If a robot's waist runs past its limits, this block strikes a fixed pin and stops it.
- It hangs under a steel ring that turns with the waist: radius 180 to 229 mm, 20 mm thick.
- The pin is upright, 35 mm across, at radius 250 mm, opposite the block at mid-travel. It reaches from well below to 9 mm above the ring's underside.
- A rubber pad, 60 × 32 × 10 mm, sits on each flank, centred at radius 250 mm.
- Contact must come after 165° of travel each way and before 168°.
- The blow is 17 kN at drive peak, and up to 55 kN while the pin bends.
- Free room: 45 mm below the ring, and out to radius 310 mm, where the knob of an air regulator stands.
- 1,500 a year, in a splashed workshop.

The stop angle sets the width. With 60 mm of block, a 10 mm pad and the pin's 17.5 mm radius, contact comes 57.5 mm off the centre line. asin(57.5/250) is 13.3°, so the waist stops at 166.7° each way.

The block runs from radius 186 to 286 mm. That gives 43 mm of overlap to weld under the ring and carries the pad's full length. A height of 42 mm backs the 32 mm pad and leaves 8 mm above it for the weld.

At 55 kN the lever from the ring's rim to the pin is 21 mm, and the section modulus is 42 × 60²/6 = 25,200 mm³. The stress is 46 MPa, far below the yield of S235, which also welds well to the ring. A 42 mm length sawn from 100 × 60 mm flat bar needs no milling; only its four 100 mm long edges, which the saw leaves sharp, are ground to a 2 mm radius.

The weld works harder than the block. A 6 mm fillet all round the 43 × 60 mm overlap has a 4.2 mm throat and 206 mm of length, so the push alone gives 64 MPa. The pin also pushes 42.5 mm outside the weld's middle and 24 mm below it. With that twist and tipping the worst corner sees about 179 MPa. A fillet in S235 may carry about 208 MPa, so it holds.

A lower pad also meets the pin nearer its seat, which lies 86 mm under the ring. Against a pad centred 17.5 mm down, the pin's lever shrinks from 68.5 to 62 mm, which could raise the 55 kN to about 61 kN. The worst corner then sees about 198 MPa, and the weld still holds.

The weld sets the height. A 35 mm block would leave only 1.5 mm above the pad, and the 6 mm fillet would foul it from radius 220 mm out to the rim. On this block each pad is glued with its middle 24 mm under the ring, not at the block's mid-height, so its top edge clears the fillet by 2 mm. The block's foot stays 3 mm inside the free room. The model below has only the block.

CAD program (build123d, mm):

```python
"""Stop lug."""

from functools import cache
from build123d import *

LUG_X, LUG_W, LUG_H = (186, 286), 60, 42  # the height leaves 8 above the pads for the weld


def yz(x):
    return Plane.YZ.offset(x)


def outline(points, r=0, grow=0):
    """A polygon, grown or shrunk, with its corners rounded by r or by a point's third number."""
    corners = [p[:2] for p in points]
    turning = sum(a[0] * b[1] - a[1] * b[0] for a, b in zip(corners, corners[1:] + corners[:1]))
    with BuildSketch() as s:
        Polygon(*(corners if turning > 0 else corners[::-1]), align=None)
        if grow:
            offset(amount=grow, kind=Kind.INTERSECTION)
        if r:
            fillet(s.vertices(), r)
        for p in points:
            if len(p) > 2:
                fillet(s.vertices().sort_by_distance((*p[:2], 0))[0], p[2])
    return s.sketch


def box_outline(u0, u1, v0, v1, r=0):
    return outline([(u0, v0), (u1, v0), (u1, v1), (u0, v1)], r)


def prism(sketch, plane, length, mode=Mode.ADD):
    extrude(plane * sketch, length, dir=plane.z_dir, mode=mode)


@cache
def make_stop_lug():
    with BuildPart() as p:
        prism(box_outline(-LUG_W / 2, LUG_W / 2, -LUG_H, 0, 2), yz(LUG_X[0]), LUG_X[1] - LUG_X[0])
    return p.part


result = make_stop_lug()
```
